This is the wall side of a pet camera, 150 by 233 mm, which hangs on one 4 mm screw or on straps and carries up to 161 N when a dog leans on it. From the bottom middle of the wall face (x right, y up, z forward), the front shell meets it at z 10 with 2.9 mm screws at x ±68.3, y 37 and 215, and its side walls stand there from x ±69.6 to ±71.6; the shell's top has a 69 mm wide fill hole, open to the rear at z 10, over a hopper whose rear rim ends at y 227.2, from z 8.9 to 10.9; cover latches at y 49.5 bring 12 mm wide barbs whose catching faces lie at z 6.5, from x ±70.9 to ±72.6; and the space right of x 44.5 is free to z 23 between y 120 and 200 for a power jack that reaches 13 mm below its seat, with an M8 neck, 7.1 mm across two flats, whose plug goes in with 30 N. Inside, a motor 35 mm across at x -7, y 86 reaches back to z 4.5, and the throwing arm swings back to z 7.2 at y 40, and with two cheeks at x -15 and -54 to z 5.3 at y 32. The 3.5 mm cord must leave at the sides or the bottom with the unit flat on the wall, indoors, and 30,000 are needed yearly.

A flat tray with many hollows suits injection-moulded ABS with a 2.2 mm wall. Between the plug's recess and a plain cord groove at x 41 the wall would be 47 − 43.1 = 3.9 mm thick for 52 mm, and would sink. So that groove widens there to x 44.8, which leaves 2.2 mm. The keyhole slot is 4.5 mm wide, and its bearing stress is 161 / (4 × 2.2) = 18 MPa. Two more keyholes lie 47 mm to each side.

The jack faces upward in a recess 20 wide, 60 high and 18 deep, so the plug stays behind the wall face. An open notch grips the jack's flats while its nut is tightened. Grooves 4.2 mm wide and deep, and 5.9 mm wide beside the recess, lead the cord to both sides and the bottom.

Each latch ledge stands at z 7 and overlaps its barb by 1.6 mm. A sloped lead-in bends the latch as the cover closes. A window behind each ledge lets the mould form it without a slide. The window would break through the 5 mm rounding of the back edge and leave the side wall a knife edge at z 1.5. So the back edge stays square there, from y 40 to 59, which keeps 1.1 mm of wall beside the window and 2.1 mm at its ends.

The four screw bosses are tied to the side walls by ribs. Further ribs seat the front shell's rim, with tabs that locate it. Slots 3 mm wide take the straps. Inside the middle tongue, though, only 4.5 − 3.4 = 1.1 mm is left before the motor, so a strap there may be 1 mm thick at most.

CAD program (CadQuery, mm):

```python
"""Back housing."""

import math
import cadquery as cq

WIDTH, HEIGHT, DEPTH = 150, 233, 107.5
EDGE_R, DRAFT = 10, 2
SEAM = 10  # depth at which the cover meets the back housing
GAP = 0.3  # between mouldings that slide past each other
WALL, SHELL = 2, 2.2  # inner mouldings; cover and back housing
LATCH_Y = 49.5
LEAF_Z = (-4.6, -2)
BARB_W = 12
LEDGE_Z = 7
LEDGE_LEAD = 1.2
LATCH_LEAD = 28
BODY_INSET = 3.4
FILL_W = 70
CASE_SCREWS = [(side * 68.3, y) for side in (-1, 1) for y in (37, 215)]
BACK_R, GROOVE, PANEL = 5, 4.2, 1.2
SQUARE_W = 19.6  # stretch of the back edge that stays square beside each latch window
CORD_WAYS = [[(50, 190), (41, 190), (41, 117)], [(66, 117), (-65, 117), (-65, 63), (-28, 63), (-28, 23)],
             [(-80, 31), (-64, 31), (-64, 23), (64, 23), (64, 31), (80, 31)]]
CORD_EXIT_W = 20
PLUG_X, PLUG_Y, PLUG_DEEP, SHUT_DRAFT, JACK_Z = (47, 67), (136, 196), 18, 3, 12
HANGER_PANELS = [(25, 216, 226), (14, 184, 217), (24, 168, 185), (31, 152, 163), (36, 137, 147)]  # half width, from, to
STRAP_SLOTS = [(12, 188, 212), (29, 153.5, 161.5), (34, 138.5, 145.5)]
KEYHOLE_X, KEYHOLE_Y, KEYHOLE_ENTRY, KEYHOLE_SLOT = (-47, 0, 47), (211, 220), 10, 4.5  # for a 4 mm wall screw
HOOK_X, HOOK_Y, HOOK_W = 50, (123, 132), 11
TONGUE_PANEL, TONGUE, STRAP_SLOT = (28, 74, 113), (17, 83, 111), 3
TABS_Y = (100, 175)
HOPPER_TOP = 227.2
BIG, SMALL = 2.9, 2.2  # screws for plastics
PILOT = {BIG: 2.3, SMALL: 1.75}
BOSS = {BIG: 5.8, SMALL: 4.6}
JACK_THREAD = 8
JACK_FLATS = 7.1


def tan(angle):
    return math.tan(math.radians(angle))


JACK = cq.Plane(
    origin=(sum(PLUG_X) / 2, PLUG_Y[0] + JACK_Z * tan(SHUT_DRAFT), JACK_Z),
    xDir=(1, 0, 0),
    normal=(0, 1, -tan(SHUT_DRAFT)),
)


def drafted(x, y, start, end, draft=1, radius=0):
    """A block from x[0] to x[1] and from y[0] to y[1] at depth start, extruded to depth end. It narrows on the way by the draft, or widens by a negative one."""
    if draft < 0:
        grow = abs(end - start) * tan(-draft)
        return drafted((min(x) - grow, max(x) + grow), (min(y) - grow, max(y) + grow), end, start, -draft)
    outline = cq.Sketch().rect(abs(x[1] - x[0]), abs(y[1] - y[0]))
    if radius:
        outline = outline.vertices().fillet(radius)
    prism = cq.Workplane("XY").placeSketch(outline).extrude(abs(end - start), taper=draft)
    if end < start:
        prism = prism.mirror("XY")
    return prism.translate((sum(x) / 2, sum(y) / 2, start))


def discs(spots, diameter, start, end, draft):
    """Round pins with the diameter at depth start, drafted on the way to depth end."""
    length = abs(end - start)
    cone = cq.Solid.makeCone(
        diameter / 2, diameter / 2 - length * tan(draft), length, cq.Vector(0, 0, start), cq.Vector(0, 0, end - start)
    )
    return cq.Workplane("XY").pushPoints(spots).eachpoint(lambda spot: cone.moved(spot), True)


def plug_recess(grow):
    x = (PLUG_X[0] - grow, PLUG_X[1] + grow)
    y = (PLUG_Y[0] - grow, PLUG_Y[1] + grow)
    return drafted(x, y, 0, PLUG_DEEP + grow, SHUT_DRAFT, 3 + grow)


def horseshoe(size, grow, depth):
    half, low, high = size
    block = drafted((-half - grow, half + grow), (low - grow, high + grow), 0, depth, 0)
    return block.edges("|Z and <Y").fillet(0.8 * half + grow)


def back_hollows(grow):
    """Cord grooves, hanger panels and the plug's recess, widened by grow."""
    half = GROOVE / 2 + grow
    ways = drafted((-CORD_EXIT_W / 2 - grow, CORD_EXIT_W / 2 + grow), (-5, CORD_WAYS[2][2][1]), -1, 0, 0)
    for route in CORD_WAYS:
        for (x0, y0), (x1, y1) in zip(route, route[1:]):
            ways = ways.union(
                drafted((min(x0, x1) - half, max(x0, x1) + half), (min(y0, y1) - half, max(y0, y1) + half), -1, 0, 0)
            )
    (x, y), edge, foot = CORD_WAYS[0][1], PLUG_X[0] - SHELL + grow, PLUG_Y[0] - grow
    ways = ways.union(  # wider beside the plug's recess, so that the wall between them doesn't sink
        cq.Workplane("XY", origin=(0, 0, -1))
        .polyline([(x, foot - (edge - x)), (edge, foot), (edge, y), (x, y)])
        .close()
        .extrude(1)
    )
    hollows = (
        ways.edges("|Z").fillet(1.5)
        .faces(">Z").wires().toPending()
        .extrude(GROOVE + grow, taper=2, combine=False)
    )

    deep = PANEL + grow
    for wide, low, high in HANGER_PANELS:
        hollows = hollows.union(drafted((-wide - grow, wide + grow), (low - grow, high + grow), 0, deep, 0, 1.5))
    hollows = hollows.union(horseshoe(TONGUE_PANEL, grow, deep))
    for side in (-1, 1):
        hook_x = (side * HOOK_X - HOOK_W / 2 - grow, side * HOOK_X + HOOK_W / 2 + grow)
        hollows = hollows.union(drafted(hook_x, (HOOK_Y[0] - grow, HOOK_Y[1] + grow), 0, deep, 0, 2 + grow))
    return hollows.union(plug_recess(grow))


def back_form(inset):
    form = drafted((inset - WIDTH / 2, WIDTH / 2 - inset), (inset, HEIGHT - inset), SEAM, inset, DRAFT, EDGE_R - inset)
    form = form.edges("<Z").fillet(BACK_R - inset)
    if not inset:  # square beside the latch windows, where the rounding would leave a knife edge; 0.05 inside the faces, so that it runs out into the rounding
        form = form.union(
            drafted((0.05 - WIDTH / 2, WIDTH / 2 - 0.05), (LATCH_Y - SQUARE_W / 2, LATCH_Y + SQUARE_W / 2), SEAM - 0.1, 0.05, DRAFT)
        )
    return form.cut(back_hollows(inset))


def latch_window(side):
    """Behind the latch's ledge, so that the mould needs no slide."""
    x = (side * 67.5, side * (WIDTH / 2 - SHELL + GAP))
    return drafted(x, (LATCH_Y - BARB_W / 2 - 1, LATCH_Y + BARB_W / 2 + 1), LEDGE_Z, -1, -SHUT_DRAFT)


def jack_notch():
    """The jack slides into it from the front. Its sides hold the jack's two flats while the nut is tightened."""
    half = JACK_FLATS / 2 + 0.1
    through = -SHELL - 0.5
    flats = (
        cq.Workplane(JACK)
        .polyline([(-half, JACK_THREAD / 2 + 1), (-half - 0.2, -12), (half + 0.2, -12), (half, JACK_THREAD / 2 + 1)])
        .close()
        .extrude(through)
    )
    notch = (
        cq.Workplane(JACK)
        .circle(JACK_THREAD / 2 + 0.1)
        .extrude(through)
        .union(cq.Workplane(JACK).center(0, -6).rect(2 * JACK_THREAD, 12).extrude(through))
        .intersect(flats)
    )
    middle = sum(PLUG_X) / 2
    return notch.union(
        drafted((middle - 5.3, middle + 5.3), (PLUG_Y[0] + PLUG_DEEP * tan(SHUT_DRAFT), PLUG_Y[0] + 3.4), PLUG_DEEP - 0.1, PLUG_DEEP + SHELL, 0)
    )


def make_back_housing():
    rim = WIDTH / 2 - SHELL
    plug_wall = (
        plug_recess(SHELL)
        .cut(drafted((-WIDTH, WIDTH), (-HEIGHT, 2 * HEIGHT), -DEPTH, SEAM - 1, 0))
        .cut(plug_recess(0))
    )
    back = back_form(0).union(plug_wall).cut(back_form(SHELL))

    back = back.union(discs(CASE_SCREWS, BOSS[BIG], SEAM, SHELL - 0.5, -0.5))
    for x, y in CASE_SCREWS:
        back = back.union(drafted((x, math.copysign(rim + 0.5, x)), (y - 0.7, y + 0.7), SEAM, SHELL - 0.3, -0.5))

    for side in (-1, 1):
        # ledge, with a lead-in for the barb
        edge = rim + LEAF_Z[1] + 0.2
        ledge = [(edge, LEDGE_Z), (rim + 1, LEDGE_Z), (rim + 1, SEAM), (edge + LEDGE_LEAD, SEAM), (edge, SEAM - LEDGE_LEAD / tan(LATCH_LEAD))]
        back = back.union(
            cq.Workplane("XZ", origin=(0, LATCH_Y, 0))
            .polyline([(side * x, z) for x, z in ledge])
            .close()
            .extrude(BARB_W / 2, both=True)
        )
        for y in TABS_Y if side < 0 else TABS_Y[:1]:  # ribs on which the front shell's rim sits, with tabs that locate it
            back = back.union(drafted((side * (rim - 6), side * (rim + 0.5)), (y - 0.7, y + 0.7), SEAM, SHELL - 0.3, -0.5))
            back = back.union(
                drafted((side * (rim - 6), side * (WIDTH / 2 - BODY_INSET - WALL - GAP)), (y - 0.7, y + 0.7), SEAM, SEAM + 2.5, 8)
            )

    # rear lip of the fill hole
    back = back.union(
        drafted((1.5 - FILL_W / 2, FILL_W / 2 - 1.5), (HOPPER_TOP + 0.6, HOPPER_TOP + 2), SEAM + 1.5, SHELL - 0.5, -0.5)
    )

    # holes in which screws cut their thread, with a lead-in
    back = back.cut(discs(CASE_SCREWS, PILOT[BIG], SEAM, 1.7, 0.6))
    back = back.cut(discs(CASE_SCREWS, PILOT[BIG] + 0.6, SEAM, SEAM - 0.4, 45))

    through = SHELL + PANEL + 0.1
    back = back.cut(
        cq.Workplane("XY")
        .pushPoints([(x, KEYHOLE_Y[0]) for x in KEYHOLE_X])
        .circle(KEYHOLE_ENTRY / 2)
        .extrude(through)
    )
    back = back.cut(
        cq.Workplane("XY")
        .pushPoints([(x, sum(KEYHOLE_Y) / 2) for x in KEYHOLE_X])
        .slot2D(KEYHOLE_Y[1] - KEYHOLE_Y[0] + KEYHOLE_SLOT, KEYHOLE_SLOT, 90)
        .extrude(through)
    )
    for x, low, high in [*STRAP_SLOTS, (HOOK_X, HOOK_Y[0] + 1.5, HOOK_Y[1] - 1.5)]:
        for side in (-1, 1):
            back = back.cut(drafted((side * x - STRAP_SLOT / 2, side * x + STRAP_SLOT / 2), (low, high), 0, through, 0, 1))
    tongue = horseshoe((*TONGUE[:2], TONGUE[2] + 2 * STRAP_SLOT), -STRAP_SLOT, through)
    back = back.cut(horseshoe(TONGUE, 0, through).cut(tongue))

    for side in (-1, 1):
        back = back.cut(latch_window(side))
    return back.cut(jack_notch())


result = make_back_housing()
```
